- Catches a steel collar at the end of a vertical shaft's travel when the control fails: 13 J, seldom.
- Sits on the floor of a round aluminium well, 43 mm in bore. Datum: well axis and floor.
- Collar: 40 mm outside with a 0.5 mm chamfer, recess 29 mm across and 1.3 deep in its underside. In normal work it stops 11.5 above the floor and must touch nothing.
- In the middle of the floor stands a cap, 33 across and 4 high, with a neck 24 across and 6.5 high. The collar must not strike either.
- The floor drains through a hole 8.8 across, centred 2.5 up in the wall, on one side.
- The well's parts stand 7 kN.
- Water and some oil reach it. It must stay put without glue. 400 a year.

The collar may come down to 5.2 mm above the floor before its recess meets the neck. A cushion 10 mm thick leaves 1.5 mm of air in normal work and may be squeezed by 4.8 mm.

For 13 J in that distance the rubber has to be hard. I choose NBR of 90 Shore A, which also stands oil. I estimate 4 mm of squeeze and 7 kN at the peak, right at the limit, so this needs a drop test.

The ring is 35 inside, clear of the 33 mm cap, and 43.5 outside, and it is closed. With a gap toward the drain, that half millimetre would not hold it in the bore: an open ring just closes its gap by 1.6 mm and presses on the wall with about 0.1 N, where it weighs 0.06 N. An oily collar could lift it, or it could turn and cover the drain. So the ring has only a notch in its underside, 12 wide and 7 high, cut with a knife in a jig, with 3 mm of rubber left above.

Squeezed all round, the closed ring must lose those 1.6 mm from its length. With rubber of 20 MPa, each newton of thrust round the ring shortens it by 0.18 mm, and by 0.77 mm more where the rubber above the notch bends. So 1.6 mm takes 1.7 N, and the wall feels 2π times that, over 10 N. Even oily, at a friction of 0.2, this holds 2 N, some thirty times the ring's weight, and it needs no glue. The collar bears on it from 35 to 39 mm across.

The 12 mm notch, turned toward the drain, lets water out and spans the 8.8 mm hole, whose top is 6.9 mm above the floor. The web is only 4.25 mm wide in 10 mm sheet, where a steel-rule die would bulge and skew it, so it is laser-cut. A mould isn't worth making for 400 plain rings.

The part in FreeCAD (millimetres):

```python
"""Stop cushion. 90 Shore A; a closed ring, with a notch in its underside toward the drain."""

import FreeCAD as App
import Part
from FreeCAD import Vector

WELL_BORE = 43
CUSHION_BORE, CUSHION_T = 35, 10
CUSHION_NOTCH = (12, 7)                        # width, height; the rubber above it keeps the ring closed, and so tight in the well
RUBBER_GRIP = 0.5                              # by so much a rubber ring is tight on its diameter

cushion = Part.makeCylinder((WELL_BORE + RUBBER_GRIP) / 2, CUSHION_T)
bore = Part.makeCylinder(CUSHION_BORE / 2, CUSHION_T)
notch = Part.makeBox(WELL_BORE, CUSHION_NOTCH[0], CUSHION_NOTCH[1], Vector(0, -CUSHION_NOTCH[0] / 2, 0))
cushion = cushion.cut(bore).cut(notch).removeSplitter()

result = cushion
Part.show(result)
```
